A scrubbing module slides out of a floor robot to the left for cleaning. This part carries it, feeds it water and rises with it by up to 25 mm. One per robot, 2,000 a year, always wet.

Heights are from the floor; x right and y rearward from the robot's centre, in mm.

- Module: x −216 to 226. Its flanges are 3 thick, top at 63, edges at y −48 and 80. It weighs under 60 N; the floor pushes up with 52 N.
- Eight water inlets at y −4, from x −187.5, every 55.
- Water arrives from above by an M5 fitting at (105,−4), seated at 74.
- Two M6 guide rods at (±62,−24) and an electrical socket, M4 at (−104,−23±6), stand at 70.5.
- Suction port Ø24 at (0,61), hose flange M4 ±25 in x, with a 2 mm gasket against the module, squeezed to 1.5.
- Lock pin Ø6 at (−195,33), M4 ±15 in x.
- A plate lies above at 100.
- The module's drive motor, Ø42 at y −12, lies over the left end of the rail as far as x −112, its underside at 74.5; the plate is cut away round it.

Guiding a flange along 442 mm calls for a constant section, so I extrude 6063-T6 and drill it. The same section holds a 5 mm water bore. Plugs close its ends, and eight 1.5 mm holes drip into the module's inlets.

Lips 3 mm thick hook under the flanges with 0.5 mm of play at each side and 0.3 mm in height. The flanges slide on the lips, and the web then lies 1.5 mm above the module, which gives the gasket its squeeze. If the floor lifts the module off the lips, two narrow ribs stop the flanges and leave the gasket 1.2 mm.

The web is 3 mm, enough for M4 countersinks 2.4 mm deep. Under the rods and socket it thickens to 6 mm, because an M6 countersink takes 3.6 mm. The water rib tops out at 74, so even 25 mm higher it stands at 99, 1 mm below the plate. The module's motor, which rises with the rail, has its axis 8 mm ahead of the rib's middle and clears the rib's rounded edge by 0.8 mm.

The screws through the web enter from below with flush heads, clear of the sliding module. Cones at the left end of the channels help the module find its way in.

CAD program (FreeCAD, mm):

```python
"""Module rail."""

import FreeCAD as App
import Part
from FreeCAD import Vector
import math

UP = Vector(0, 0, 1)
DOWN = Vector(0, 0, -1)
LEFT = Vector(-1, 0, 0)
RIGHT = Vector(1, 0, 0)
CLEAR = {3: 3.4, 4: 4.5, 5: 5.5, 6: 6.6, 8: 9}  # clearance holes by thread
ROLLER_X0 = -215
ROLLER_L = 440
MODULE_X0 = ROLLER_X0 - 1
MODULE_X1 = ROLLER_X0 + ROLLER_L + 1
MODULE_Z, RAIL_Z0, RAIL_Z1, RAIL_PAD_Z = 63, 64.5, 67.5, 70.5
MODULE_FLANGE = 80
MODULE_BACK = 83.5
RAIL_MOUTHS = [(-46.85, 61.65), (MODULE_FLANGE - 1.15, 61.65)]
MOUTH_D = 8
GALLERY_Y, GALLERY_Z, DRIPS, SPRAY_X = -4, 69.2, [-187.5 + 55 * k for k in range(8)], 105
SUCTION_Y = 61
PORT_D = 24
SPIGOT_EARS = 25
MODULE_LOCK, PLUNGER_HOLES, MODULE_SOCKET_X = (-195, 33), 15, -104  # the pin runs ahead of the suction port
LIFT_Y = -24
ROD_X = 62


def outline(points, x):
    """A closed wire of lines and corner arcs across x, from square corners (y, z, radius)."""
    spots = [Vector(x, p[0], p[1]) for p in points]
    arcs, edges = [], []
    for k, p in enumerate(spots):
        r = points[k][2] if len(points[k]) > 2 else 0
        a = (p - spots[k - 1]).normalize()
        b = (spots[(k + 1) % len(spots)] - p).normalize()
        middle = p + (b - a) * (r * (1 - math.sqrt(0.5))) if r else None
        arcs.append((p - a * r, middle, p + b * r))
    for (start, middle, end), following in zip(arcs, arcs[1:] + arcs[:1]):
        if middle is not None:
            edges.append(Part.Arc(start, middle, end).toShape())
        edges.append(Part.LineSegment(end, following[0]).toShape())
    return Part.Wire(edges)


def rod(at, way, d, length, draft=0):
    if draft:
        return Part.makeCone(d / 2, d / 2 - length * math.tan(math.radians(draft)), length, Vector(*at), way)
    return Part.makeCylinder(d / 2, length, Vector(*at), way)


def holes(spots, way, d, depth, draft=0):
    return [rod(at, way, d, depth, draft) for at in spots]


def sinks(spots, way, d, depth):
    """Clearance holes with countersinks for ISO 10642 screws."""
    return holes(spots, way, CLEAR[d], depth) + holes(spots, way, 2.24 * d, 0.6 * d, 45)


def level(spots, z):
    return [(*p, z) for p in spots]


def across(spots, x):
    return [(x, *p) for p in spots]


def grid(centre, a, b):
    """Two or four spots at +-a and +-b from a centre."""
    return [(centre[0] + u, centre[1] + v) for u in sorted({-a, a}) for v in sorted({-b, b})]


MODULE_SOCKET_SCREWS = grid((MODULE_SOCKET_X, LIFT_Y + 1), 0, 6)
SPIGOT_SCREWS, MODULE_LOCK_SCREWS = grid((0, SUCTION_Y), SPIGOT_EARS, 0), grid(MODULE_LOCK, PLUNGER_HOLES, 0)

a, b, lip, g, rib = -51.5, MODULE_BACK, MODULE_Z - 3, GALLERY_Y, MODULE_Z + 0.3
section = [(a, lip - 3, 1), (a + 6.5, lip - 3, 0.5), (a + 6.5, lip, 0.5), (a + 3, lip), (a + 3, rib), (a + 7, rib, 0.5), (a + 7, RAIL_Z0), (b - 5.8, RAIL_Z0), (b - 5.8, rib, 0.5), (b - 3, rib),
           (b - 3, lip), (b - 6.5, lip, 0.5), (b - 6.5, lip - 3, 0.5), (b, lip - 3, 1), (b, RAIL_Z1, 1), (g + 6, RAIL_Z1, 1), (g + 6, 74, 2), (g - 6, 74, 2), (g - 6, RAIL_PAD_Z, 0.5), (LIFT_Y - 12, RAIL_PAD_Z, 1), (LIFT_Y - 12, RAIL_Z1, 1), (a, RAIL_Z1, 1)]

# the module slides in its lips; its bore is the water bar
rail = Part.Face(outline(section, MODULE_X0)).extrude(RIGHT * (MODULE_X1 - MODULE_X0))
rail = rail.cut(holes([(MODULE_X0, g, GALLERY_Z)], RIGHT, 5, MODULE_X1 - MODULE_X0))
rail = rail.cut(holes([(MODULE_X0, g, GALLERY_Z)], RIGHT, 6, 8))
rail = rail.cut(holes([(MODULE_X1, g, GALLERY_Z)], LEFT, 6, 8))
rail = rail.cut(holes([(x, g, RAIL_Z0) for x in DRIPS], UP, 1.5, GALLERY_Z - RAIL_Z0))
rail = rail.cut(holes([(SPRAY_X, g, 74)], DOWN, 5, 74 - GALLERY_Z))
rail = rail.cut(holes([(0, SUCTION_Y, RAIL_Z0)], UP, PORT_D, 3))
rail = rail.cut(sinks(level(SPIGOT_SCREWS + MODULE_LOCK_SCREWS, RAIL_Z0), UP, 4, 3))
rail = rail.cut(holes([(*MODULE_LOCK, RAIL_Z0)], UP, 6.5, 3))
rail = rail.cut(sinks(level(grid((0, LIFT_Y), ROD_X, 0), RAIL_Z0), UP, 6, 6))
rail = rail.cut(sinks(level(MODULE_SOCKET_SCREWS, RAIL_Z0), UP, 4, 6))
rail = rail.cut(holes(across(RAIL_MOUTHS, MODULE_X0), RIGHT, MOUTH_D, 2.5, 45))

result = rail.removeSplitter()
Part.show(result)
```
